- Floats at the end of a pool robot's retrieval cord. It stores spare cord, and gives a hooked pool pole something to catch from any side.
- Load: about 20 N, as the robot is drawn through the water. The robot is lifted out by its own handle.
- Datum: the underside of a flat end plate, 2.5 mm thick, that closes the spool. The plate has a round spigot, 31.7 mm across and 2.5 mm high.
- A hollow float sits in the other end. It is 37 mm across at +39 mm and narrows to about 36.3 mm at +34 mm; below that it tapers and rounds off to its end at +17.5 mm.
- Cord: 4 mm polyester, about 0.7 m to store.
- Both neighbours are PP and are joined for good.
- Sun and chlorinated water; 50,000 a year.

PP is lighter than water, so the part helps its own float, and it welds to both PP neighbours. It must be a UV-stabilised grade, as plain PP turns brittle in the sun.

The drum is a slightly conical tube with a wall of about 2 mm. Its bore takes the plate's spigot at one end and holds the float at the other. Outside it grows from 36 to 40 mm, which draws from the mould. The winding space is 26.5 mm high, enough for six turns of 4 mm cord side by side, or about 0.8 m in one layer.

Above it a five-pointed star of 2 mm walls joins the drum to a ring 80 mm across. The openings between star and ring catch a hook from any side. If the hook pulls midway between two points, the 3 x 6.5 mm ring spans 45 mm. It sees 20 × 45 / 8 = 113 N·mm, or about 12 MPa, which PP bears. It would not bear the full robot out of the water.

Cored bosses stiffen the star's corners. The five inner ones are also all that joins the star to the drum, as its walls stop about 1.4 mm short of it.

The model, in CadQuery:

```python
"""Spool. The star wheel that a pole hook catches, on the drum for the spare cord."""

import math
import cadquery as cq

HALF_DEGREE = math.tan(math.radians(0.55))
FLOAT_R = 18.5
STAR_RADII = (37, 22.6)
SPOOL_R, STAR_POINTS, SPOOL_PART, SPOOL_TOP, SPOOL_FLANGE_T = 40, 5, 29, 41, 2.5


def polar(radius, angle):
    return radius * math.cos(math.radians(angle)), radius * math.sin(math.radians(angle))


star = [polar(STAR_RADII[k % 2], k * 180 / STAR_POINTS) for k in range(2 * STAR_POINTS)]
# every side of the star lies this far from the axis
SIDE_R = STAR_RADII[0] * STAR_RADII[1] * math.sin(math.pi / STAR_POINTS) / math.dist(star[0], star[1])


def grown(grow):
    """The corners of the star whose sides lie `grow` further out."""
    scale = 1 + grow / SIDE_R
    return [(x * scale, y * scale) for x, y in star]


def drafted(grow0, grow1):
    """Feature: the star lofted straight from one growth to another."""
    return (
        cq.Workplane("XY", origin=(0, 0, SPOOL_PART))
        .polyline(grown(grow0)).close()
        .workplane(offset=SPOOL_TOP - 1 - SPOOL_PART)
        .polyline(grown(grow1)).close()
        .loft(ruled=True, combine=True)
    )


def turned(*profile):
    """Feature: corners (r, z) revolved about Z."""
    return cq.Workplane("XZ").polyline(profile).close().revolve(360, (0, 0, 0), (0, 1, 0))


def rounds(places, z0, z1, d0, d1):
    """Feature: a round boss or hole at each place, d0 across at z0 and d1 at z1."""
    cone = cq.Solid.makeCone(d0 / 2, d1 / 2, z1 - z0)
    return (
        cq.Workplane("XY", origin=(0, 0, z0))
        .pushPoints(places)
        .eachpoint(lambda loc: cone.moved(loc), True)
    )


rim = turned(
    (SPOOL_R - 3, SPOOL_PART), (SPOOL_R, SPOOL_PART),
    (SPOOL_R - 0.15, SPOOL_PART + 6.5), (SPOOL_R - 2.85, SPOOL_PART + 6.5),
).faces(">Z").edges().fillet(1.2)

drum = turned(
    (FLOAT_R - 2.6, SPOOL_FLANGE_T), (FLOAT_R - 0.5, SPOOL_FLANGE_T), (FLOAT_R + 1.7, SPOOL_PART),
    (FLOAT_R + 1.6, SPOOL_PART + 5), (FLOAT_R - 0.33, SPOOL_PART + 5),
)

# a hole on a drafted core pin, a little over 3 across at its mouth
mouth_d = 3 + 0.1
end_d = mouth_d - 2 * HALF_DEGREE * (SPOOL_TOP - SPOOL_PART)

result = (
    drafted(1, 0.85)
    .cut(drafted(-1, -0.85))
    .union(rim)
    .union(drum)
    .union(rounds(star, SPOOL_PART, SPOOL_TOP, 6.6, 6.3))
    .cut(rounds(star, SPOOL_PART, SPOOL_TOP, end_d, mouth_d))
)
```
